Fibre, water and gas hoses hang loosely along a laser cutting robot. At two places on its arm a small holder has to guide them, and the crew must be able to lay hoses in sideways without unplugging them.

- It sits on a round post, 20 mm across, with one M6 thread in its centre; cap screw and washer from the front.
- The hoses pass parallel to that screw, beside it, as a bundle up to 20 mm across.
- A separate bar shuts the opening. It has two pairs of prongs, 45 mm apart. Each pair is 3 mm thick, 6.8 wide and 10 long, with barbs that begin 6.8 mm down and are widest, 8.6, at 7.7 mm.
- Loads are only the hoses' weight and drag.
- Metal dust, 5 to 40 °C.
- 400 a year.

A U open at the side lets the hoses be laid in. Its undercut sockets would lock a plain mould core in place; at 400 a year, powder printing in PA12 makes them without a tool.

The U has an inside radius of 18 and a 9 mm wall. With the bar on, 23.5 mm stays free from its floor to the bar, enough for the 20 mm bundle. It is 22 mm deep along the hoses. Hoses drag over its edges at both ends as the arm moves, and would chafe on sharp ones, so these are rounded by 2 mm, on the horns too. Only where the foot lies on the post does the edge stay square: the post carries on there in line with the U, and a rounding would bare the post's own rim.

A round foot, 19.6 across and 8 thick, sits just inside the post's rim. The screw's 13 mm counterbore bites into the bottom of the U and leaves 3.5 mm there, thinning to 1.5 at the rounded end, which keeps the hoses close to the post.

Both tips swell into 11 mm rounded horns. Each holds a socket 7.4 wide and 3.6 thick, which gives the prongs 0.3 mm on every side. From 7 mm down it widens to 9.4, and the barbs catch under that step.

CAD program (CadQuery, mm):

```python
"""Hose holder."""

import math
import cadquery as cq

CLEARANCE = {3: 3.4, 4: 4.5, 5: 5.5, 6: 6.6, 8: 9, 10: 11}

POST_D = 20
HOLDER = dict(inner=18, outer=27, depth=22, offset=28, foot=8, horn=11, edge=2)  # for the cell's hoses, which drag over the rounded edges
BAR_SOCKET = [(1, 3.7), (-7, 3.7), (-7, 4.7), (-10.5, 4.7)]  # y from the horns' tips, z from mid-depth
PRONG_W, PRONG_PLAY = 3, 0.3
BAR_ENDS = [s * (HOLDER["inner"] + HOLDER["outer"]) / 2 for s in (-1, 1)]

h = HOLDER
middle = (h["inner"] + h["outer"]) / 2


def horn_meets(r):
    """Where the right horn's circle meets the wall's circle of radius r, seen from the wall's centre."""
    x = (r**2 - (h["horn"] / 2) ** 2 + middle**2) / (2 * middle)
    return x, -math.sqrt(r**2 - x**2)


xo, yo = horn_meets(h["outer"])
xi, yi = horn_meets(h["inner"])

holder = (
    cq.Workplane("XY", origin=(0, h["offset"], 0))
    .moveTo(-xo, yo)
    .threePointArc((0, -h["outer"]), (xo, yo))
    .threePointArc((middle, h["horn"] / 2), (xi, yi))
    .threePointArc((0, -h["inner"]), (-xi, yi))
    .threePointArc((-middle, h["horn"] / 2), (-xo, yo))
    .close()
    .extrude(h["depth"])
    .edges("|Z")
    .fillet(h["edge"])  # the horns flow into the wall, so that the rounding runs on
    .faces("|Z")
    .edges()
    .fillet(h["edge"])
)

# just inside the post's rim; it fills the rounding there
holder = holder.union(cq.Workplane("XY").circle(POST_D / 2 - 0.2).extrude(h["foot"]))

# screw hole, with room for the head through the wall above the foot
holder = holder.cut(cq.Workplane("XY", origin=(0, 0, h["foot"])).circle(13 / 2).extrude(h["depth"]))
holder = holder.cut(cq.Workplane("XY", origin=(0, 0, -1)).circle(CLEARANCE[6] / 2).extrude(h["foot"] + 2))

for end in BAR_ENDS:
    socket = (
        cq.Workplane("YZ", origin=(end, h["offset"] + h["horn"] / 2, h["depth"] / 2))
        .polyline(BAR_SOCKET + [(y, -z) for y, z in BAR_SOCKET[::-1]])
        .close()
        .extrude(PRONG_W / 2 + PRONG_PLAY, both=True)
    )
    holder = holder.cut(socket)

result = holder
```
